This is the foot of a robot arm: it carries the first joint and takes in the supply cable. The datum is the centre of its underside, with z up.

- It stands on a Ø180 plate. Four M8 screws with Ø16 washers sit at radius 66 mm, at 45° and every 90°; two Ø6 dowels at radius 68 mm, at 90° and 270°, stand 8 mm high.
- The joint's spigot, Ø99.94 and 13 mm long, enters from above; its shoulder rests at z = 49.5. Twelve M4 × 12 countersunk screws enter it radially at z = 42.5, from 15° in steps of 30°. A Ø3 dowel at radius 47 mm, 90°, clocks it. A silicone band, Ø113 outside and 14 mm wide, is stretched round the lip over the screws' heads, and a foam ring, Ø100 outside and Ø88 inside, is pressed from 1.5 to 1 mm under the spigot's tip.
- An M23 socket faces −x at x = −83, z = 16.5: body Ø20, flange 28 mm square, four M3 on a 22.6 mm square. Its wires go up into the spigot.
- An M4 earth point is needed inside.
- Load: 250 N·m of overturning.
- 500 a year; splashes and dust.

A foot, a round socket and a connector seat in one piece suit a casting. At 500 a year a sand pattern is enough, and A356, treated to T6, is light and machines well.

Every hollow opens upward, so the mould needs no core. Sides have 1 to 2° of draft. The connector box stays solid, and the Ø20 wire hole is bored through it afterwards.

The foot is Ø158 with a 10 mm rim. Four open pockets let a key reach the M8 screws, whose washers clear the body by 1 mm as drawn. That is too little in a sand casting: the corner between body and rim, drawn sharp, needs a radius of about 3 mm, which would reach 2 mm under the washers and tilt them. Before the part is made, each screw must get a spot face of Ø18, 1 mm deep in the rim, which just reaches the body. Tilting about the foot's edge, 250 N·m pulls the worst screw with about 1.1 kN.

The body's bore is Ø88 at the top, which leaves a 6 mm ledge under the Ø100 spigot bore for the dowel. The lip round the spigot is 5 mm thick, enough to sink the M4 heads. Foot and lip are turned, and the connector's seat is milled flat for its seal.

The model, in build123d:

```python
"""Base."""

import math
from collections import namedtuple
from types import SimpleNamespace as Sizes
from build123d import *

SHOULDER_HEIGHT = 120
GAP = 0.5  # between two links that turn
PITCH = {2: 0.4, 2.5: 0.45, 3: 0.5, 4: 0.7, 6: 1, 8: 1.25, 10: 1.5}
CLEAR = {2: 2.4, 2.5: 2.9, 3: 3.4, 4: 4.5, 6: 6.6, 8: 9}
BAND_WALL, BAND_STRETCH = 1.5, 1.5
TIP_GAP = 1
WAVE_H = 1
LARGE = Sizes(
    name="Large", od=116, neck=114, branch=113, blend=5, end=-70, reach=79.5, lip=14, seam=50, slant=9, top=73, edge=7, dish=90,
    pillar_r=49.5, pillar_angle=0,
    spigot=100, way=88, radial_m=4, radial_l=12, dowel_angle=90, collar=104, seal=(104, 111, 5), recess=60, tube_seat=5,  # interface
    gear=110, ratio=100, gear_pcd=102, out_pcd=77, screws=12, m=4, gear_screw=35, out_screw=25, out_web=6.5,  # strain wave gear, size 25
    gear_face=-64, spline=85, spline_w=10, teeth=63.5, race=88, race_foot=88, race_z=-52, brim=3, diaphragm=88, cam_bore=32,
    wall_top=-21, shaft_seal=(35, 47, 5), bearing=(30, 42, 7), shaft_bore=22, tube_bearing=(20, 27, 4), tube_bore=16,
    motor=85, stack=18, coil=5.5, rim=2.2, air=63, rotor_bore=51, motor_room=92, ledge=11, plate=108, plate_t=10,
    pin_r=43, star_seat=35, clutch=45, star_teeth=3, tooth_root=10, ring=(50, 65), track_r=28.75, rib_angle=60, bus_angle=-25, bus_r=45)
SMALL = Sizes(
    name="Small", od=78, neck=77, branch=75, blend=4, end=-56, reach=57, lip=10, seam=36, slant=9, top=55, edge=6, dish=54,
    pillar_r=31.5, pillar_angle=60,
    spigot=64, way=52, radial_m=3, radial_l=10, dowel_angle=102, collar=66, seal=(66, 73, 4), recess=30, tube_seat=3.5,  # interface
    gear=72, ratio=120, gear_pcd=66, out_pcd=54, screws=8, m=3, gear_screw=20, out_screw=16, out_web=5.5,  # strain wave gear, size 17
    gear_face=-54.5, spline=60, spline_w=6.5, teeth=43.2, race=53, race_foot=59, race_z=-40, brim=3, diaphragm=60, cam_bore=18,
    wall_top=-23.5, shaft_seal=(20, 26, 3), bearing=(17, 26, 5), shaft_bore=13, tube_bearing=(12, 18, 4), tube_bore=9,
    motor=50, stack=8, coil=4, rim=1.6, air=35, rotor_bore=26, motor_room=57, ledge=-5, plate=71, plate_t=8,
    pin_r=26.5, star_seat=20, clutch=28, star_teeth=2, tooth_root=7, ring=(20, 34.5), track_r=13.5, rib_angle=90, bus_angle=0, bus_r=29.5)
LARGE.clip = Sizes(t=1.5, groove=33, slot=1.6, lug=5.6, back=3.9, hole=2.5, wide=5, gap=5)  # DIN 471
SMALL.clip = Sizes(t=1.2, groove=19, slot=1.3, lug=4, back=2.6, hole=2, wide=4, gap=3.6)  # DIN 471
for s in (LARGE, SMALL):
    s.face = s.end - GAP  # the next link's lip bears here
    s.lip_od = s.branch - 2 * BAND_WALL
    s.band_bore = s.lip_od - BAND_STRETCH
    s.spigot_l = s.lip - TIP_GAP
    s.span = s.reach - s.face  # from axis to axis of two joints that are plugged together
    s.stack_z = s.wall_top + 1 + s.coil
    s.deck = s.ledge + s.plate_t  # top of the bearing plate
    s.mouth = s.plate + 0.6  # guides the plate, and with it the rotor, before the magnets reach the stator
    s.front_z = s.gear_face - s.bearing[2]  # front bearing, and the shaft's end
    s.tube_z = s.front_z - WAVE_H - s.tube_seat  # the cable tube's head bears here
    s.out_z = s.gear_face - s.out_web  # the heads of the output flange's screws bear here
BASE_D, BASE_RIM, BASE_CONE, BASE_PCD, BASE_RIB = 158, 10, 148, 132, 62
BASE_LIP = SHOULDER_HEIGHT + LARGE.face
BASE_BODY = BASE_LIP - LARGE.lip
BASE_FLOOR, BASE_DRAFT = 6, 2
BOX_L, BOX_W, BOX_H = 166, 44, 33
PIN_POCKET = (18, 10, 68)  # length, width and radius of the pockets over the locating pins
SOCKET_Z = 16.5
SOCKET_PITCH = 22.6
SOCKET_BORE = 20
EARTH_AT = (-20, 22, BASE_FLOOR)
UP = (Align.CENTER, Align.CENTER, Align.MIN)
DOWN = (Align.CENTER, Align.CENTER, Align.MAX)
Bore = namedtuple("Bore", "place d depth kind head pitch", defaults=("drill", 0, 0))


def polar(r, angle, z=0):
    return Rot(0, 0, angle) * Pos(r, 0, z)


def circle_of(r, count, z=0, start=0, turn=Location()):
    return [polar(r, start + 360 * k / count, z) * turn for k in range(count)]


def section(corners):
    """Half section about z. A corner is (diameter, z); a third number chamfers it, or rounds it if negative."""
    with BuildSketch(Plane.XZ) as sketch:
        with BuildLine():
            Polyline([(c[0] / 2, c[1]) for c in corners], close=True)
        make_face()
        for d, z, size in (c for c in corners if len(c) == 3):
            corner = sketch.vertices().sort_by_distance((d / 2, z))[0]
            chamfer(corner, size) if size > 0 else fillet(corner, -size)
    return sketch.sketch


def ring(bore, od, z0, z1, edge=0):
    e = (edge,) if edge else ()
    return [(bore, z0, *e * bool(bore)), (od, z0, *e), (od, z1, *e), (bore, z1, *e * bool(bore))]


def pitch_of(hole):
    return hole.pitch or PITCH[hole.d]


def drill(holes):
    for hole in holes:
        with Locations(hole.place):
            Cylinder(hole.d / 2, hole.depth, align=DOWN, mode=Mode.SUBTRACT)
            if hole.kind == "tap":  # the core hole goes three pitches further
                Cylinder((hole.d - pitch_of(hole)) / 2, hole.depth + 3 * pitch_of(hole), align=DOWN, mode=Mode.SUBTRACT)
            if hole.kind == "sink":
                Cone(1, hole.head / 2, hole.head / 2 - 1, rotation=(0, 0, 30), align=DOWN, mode=Mode.SUBTRACT)


def turned(corners, holes=()):
    with BuildPart() as piece:
        revolve(section(corners), Axis.Z)
        drill(holes)
    return piece.part


def moved(place, holes):
    return [hole._replace(place=place * hole.place) for hole in holes]


HEAD_SUNK = 0.3
DRAW = 0.1  # the countersinks lie this much further from the shoulder than the threads, so the heads wedge the lip's face against it


def radial_places(s, r):
    return circle_of(r, s.screws, -s.lip / 2, 180 / s.screws, Rot(0, 90, 0))


def dowel_place(s, z):
    return polar((s.spigot + s.way) / 4, s.dowel_angle, z)


def lip_holes(s):
    head = 2.24 * s.radial_m + 2 * (HEAD_SUNK + DRAW)
    return [*(Bore(Pos(0, 0, -DRAW) * p, CLEAR[s.radial_m], (s.lip_od - s.spigot) / 2 + 1, "sink", head) for p in radial_places(s, s.lip_od / 2)),
            Bore(dowel_place(s, -s.lip), 3, 4, "ream")]


def lip_bore(s):
    return [(0, -s.lip), (s.spigot, -s.lip), (s.spigot, -0.3), (s.spigot + 0.6, 0), (0, 0)]


LARGE.sockets = {"J1": (21, 255, 90), "J2": (26, 335, 90), "J3": (30, 180, 90), "J4": (24, 84, 90), "J6": (37, 221, 90)}
SMALL.sockets = {"J1": (16, 240, 90), "J2": (16, 305, 90), "J3": (17, 172, 90), "J4": (12, 105, 90), "J5": (12, 15, 90), "J6": (23.25, 208, 90)}
LARGE.bus_pins = ["+48V", "+48V", "CANH", "GND", "GND", "CANL"]
SMALL.bus_pins = ["+48V", "CANH", "GND", "CANL"]


def base_bolt_places(z):
    return circle_of(BASE_PCD / 2, 4, z, 45)


def base_pin_places(z):
    return circle_of(PIN_POCKET[2], 2, z, 90)


SOCKET_PLACE = Pos(-BOX_L / 2, 0, SOCKET_Z) * Rot(0, -90, 0)


def socket_screw_places(z):
    return circle_of(SOCKET_PITCH / math.sqrt(2), 4, z, 45)


BASE_HOLES = [*(Bore(p, CLEAR[8], BASE_RIM) for p in base_bolt_places(BASE_RIM)), *(Bore(p, 6.1, BASE_RIM) for p in base_pin_places(BASE_RIM)),
              *moved(SOCKET_PLACE, [Bore(Location(), SOCKET_BORE, (BOX_L - LARGE.way) / 2 + 4), *(Bore(p, 3, 7, "tap") for p in socket_screw_places(0))]),
              Bore(Pos(*EARTH_AT), 4, BASE_FLOOR + 1.5, "tap"), *moved(Pos(0, 0, BASE_LIP), lip_holes(LARGE))]


def base_casting():
    """A cone on a flange, with four bolt pockets, and the connector box across it."""
    lean = math.tan(math.radians(BASE_DRAFT))
    with BuildPart() as base:
        revolve(section([(0, BASE_RIM), (BASE_CONE, BASE_RIM), (LARGE.branch - 1, BASE_BODY - 1), (0, BASE_BODY - 1)]), Axis.Z)
        with BuildSketch(Plane.XY.offset(BASE_RIM)):
            with GridLocations(BASE_RIB + 50, BASE_RIB + 50, 2, 2):
                RectangleRounded(50, 50, 4)
        extrude(amount=BASE_BODY, taper=-BASE_DRAFT, mode=Mode.SUBTRACT)
        revolve(section([(0, 0), (BASE_D, 0), (BASE_D - 2 * lean * BASE_RIM, BASE_RIM, -2), (LARGE.branch + 1, BASE_RIM), (LARGE.branch, BASE_BODY), (0, BASE_BODY)]), Axis.Z)
        with BuildPart() as box:
            with BuildSketch():
                with Locations((-0.75, 0)):  # stock on the socket's seat
                    RectangleRounded(BOX_L + 1.5 + 2 * lean * BOX_H, BOX_W + 2 * lean * BOX_H, 4)
            extrude(amount=BOX_H, taper=BASE_DRAFT)
            fillet(box.edges().group_by(Axis.Z)[-1], 1.5)
        revolve(section([(0, BASE_FLOOR), (LARGE.way - 2, BASE_FLOOR, -3), (LARGE.way, BASE_BODY), (0, BASE_BODY)]), Axis.Z, mode=Mode.SUBTRACT)
    return base.part


LARGE.gear_name = "strain wave reducer size 25, 100:1, hat type with crossed roller bearing and keyed cam, 87 N m"
SMALL.gear_name = "strain wave reducer size 17, 120:1, hat type with keyed cam, 24 N m, on a slim crossed roller bearing made to order"
LARGE.motor_name = "frameless torque motor 85 x 18, bore 51, 1.9 N m, 48 V"
SMALL.motor_name = "frameless torque motor 50 x 8, bore 26, 0.25 N m, 48 V, without Hall sensors"
LARGE.grams = Sizes(flexspline=110, spline=180, cam=150, inner=440, outer=480, stator=299, winding=60, rotor=155, bearing=26, tube_bearing=6, ring=10, seal=8, wave=2.5, lining=0.5, shim=2.5, clip=4, liner=3.8)
SMALL.grams = Sizes(flexspline=45, spline=65, cam=55, inner=110, outer=120, stator=40, winding=20, rotor=33, bearing=8, tube_bearing=3, ring=4.5, seal=3, wave=0.6, lining=0.3, shim=1.2, clip=1.3, liner=1.6)
LARGE.wave, SMALL.wave = Sizes(t=0.5, free=2.4, force=120), Sizes(t=0.25, free=1.7, force=31)
LARGE.poles, SMALL.poles = 64, 32
LARGE.phase_wire, SMALL.phase_wire = ("AWG16 PTFE", 9), ("AWG22 PTFE", 3.4)
LARGE.tails, SMALL.tails = {"J1": 41, "J2": 42}, {"J1": 37, "J2": 37}  # from each bus plug to its tie
LARGE.lead_lengths, SMALL.lead_lengths = (16, 70, 31, 45), (15, 65, 28, 34)  # motor, before and behind its dab of silicone; brake; encoders

with BuildPart() as base:
    add(base_casting())
    revolve(section(ring(LARGE.way, LARGE.lip_od, BASE_BODY, BASE_LIP)), Axis.Z)
    add(Pos(0, 0, BASE_LIP) * turned(lip_bore(LARGE)), mode=Mode.SUBTRACT)
    with Locations(SOCKET_PLACE):  # the socket's seat
        Box(2 * BOX_H + 10, 2 * BOX_W, 5, align=UP, mode=Mode.SUBTRACT)
    with BuildSketch(Plane.XY.offset(BASE_RIM)):
        with Locations(*base_pin_places(0)):
            SlotOverall(*PIN_POCKET[:2], rotation=90)
    extrude(amount=BASE_BODY, mode=Mode.SUBTRACT)
    drill(BASE_HOLES)

result = base.part
```
